Two of these carry the lid of an outdoor robot, so 100 are made a year, and each is pinned to an 8 mm shaft by a 3 mm cross pin and swings through 88.5° in slots 19 mm wide. With the lid open and the shaft as datum, the lid's mounting plate, 6 mm thick, leans 1.5° forward, with an M6 thread whose mouth is 46.2 mm behind and 38.7 mm up, but the body's edge is in the way: it reaches from the rear to 16.5 mm ahead of the shaft, between 9 and 27 mm up. A 6 mm pin parallel to the shaft, 28.5 mm ahead and 1.4 below, takes a spring and the stop, against which someone leaning on the lid presses with 45 N for each hinge, 628 mm up.

The lid lies behind the body's edge and the shaft under it, so the arm must be a C. Its lower limb is 16 mm high and passes 1 mm below the edge. The upright stands from 20 to 37 mm ahead. The upper limb, 28 to 47 mm up where it passes over the shaft, rises 1.5° to the rear and so meets the plate squarely.

At the upright the push gives 45 N × 610 mm = 27 N m. On a section 17 × 16 mm that is 36 MPa, a small part of what 6061-T6 bears. The 16 mm width leaves 1.5 mm a side in the slot.

An M6 × 50 screw runs along the upper limb into the lid's plate. Its head sinks in a 10.5 mm counterbore that opens at the front, where a ball-ended key reaches it while the body's rim is off. Once fitted, the rim bars the key's way, so it must come off before the lid can. The arm is milled from a block. Its edges are rounded to 2 mm because hands come near, and it is anodised against weather.

CAD program (build123d, mm):

```python
"""Hinge crank."""

from build123d import *

HINGE_Z = 489
LID_OPEN = 88.5
GLUE_LINE = 0.18
LID_Z = 517
LINER_T = 2
LAND_H = 17
LID_PLATE_Z = LAND_H + LINER_T + GLUE_LINE
CRANK_W = 16
CRANK_LIMB = (28, 47)
CRANK_ELBOW = (-37, -20)
CRANK_BLEND = 2
CRANK_END = LID_Z - HINGE_Z + LID_PLATE_Z
CRANK_GRIP = 43
SHAFT_D = 8
TORSION_WIRE = 3.1
TORSION_R = 7.1
TORSION_WIND = 12 * 360 + 160
TORSION_TURN = 137
ANCHOR_REACH = 36
PEG_D = 6
PEG_REACH = 26
HIGH = (Align.CENTER, Align.CENTER, Align.MAX)
FLIP = Rot(180, 0, 0)


def frame(origin, z, x=None):
    return Plane(origin, x_dir=x, z_dir=z).location


def drilled(d, depth, places):
    """Holes in the open part, each down the z axis of its place."""
    with Locations(*places):
        Cylinder(d / 2, depth, align=HIGH, mode=Mode.SUBTRACT)


PEG_AT, ANCHOR_AT = (Vector(-TORSION_R - (TORSION_WIRE + PEG_D) / 2, reach).rotate(Axis.Z, TORSION_TURN + wind)
    for reach, wind in ((-PEG_REACH, TORSION_WIND), (ANCHOR_REACH, 0)))


def crank_outline(end=CRANK_END):
    """About the shaft, as it stands with the lid open."""
    def limb(x, y):
        return Vector(x, y).rotate(Axis.Z, 90 - LID_OPEN)

    (y0, y1), (x0, x1) = CRANK_LIMB, CRANK_ELBOW
    corners = [((0, -8), 0), ((0, 8), 0), ((x1, 8), 3.2), ((x1, limb(x1, y0).Y), 3.2),
        (limb(end, y0), 0), (limb(end, y1), 0), ((x0, limb(x0, y1).Y), 9), ((x0, -8), 6)]
    with BuildSketch() as outline:
        Polygon(*[p for p, _ in corners], align=None)
        for p, radius in corners:
            if radius:
                fillet(outline.vertices().sort_by_distance(p)[0], radius)
        Circle(8)
    return outline.sketch


CRANK_BOLT = Rot(0, 0, 90 - LID_OPEN) * frame((CRANK_END - CRANK_GRIP, sum(CRANK_LIMB) / 2, 0), (-1, 0, 0))

with BuildPart() as crank:
    extrude(crank_outline(), CRANK_W / 2, both=True)
    fillet(crank.edges().filter_by(Plane.XY).sort_by(Axis.X)[:-2], CRANK_BLEND)
    for d, p in ((SHAFT_D, Vector()), (PEG_D, PEG_AT)):
        drilled(d, CRANK_W, [(p.X, p.Y, CRANK_W / 2)])
    drilled(6.6, 50, [CRANK_BOLT])
    drilled(10.5, 50, [CRANK_BOLT * FLIP])
    drilled(3, 20, [frame((0, 10, 0), (0, 1, 0))])

result = crank.part
```
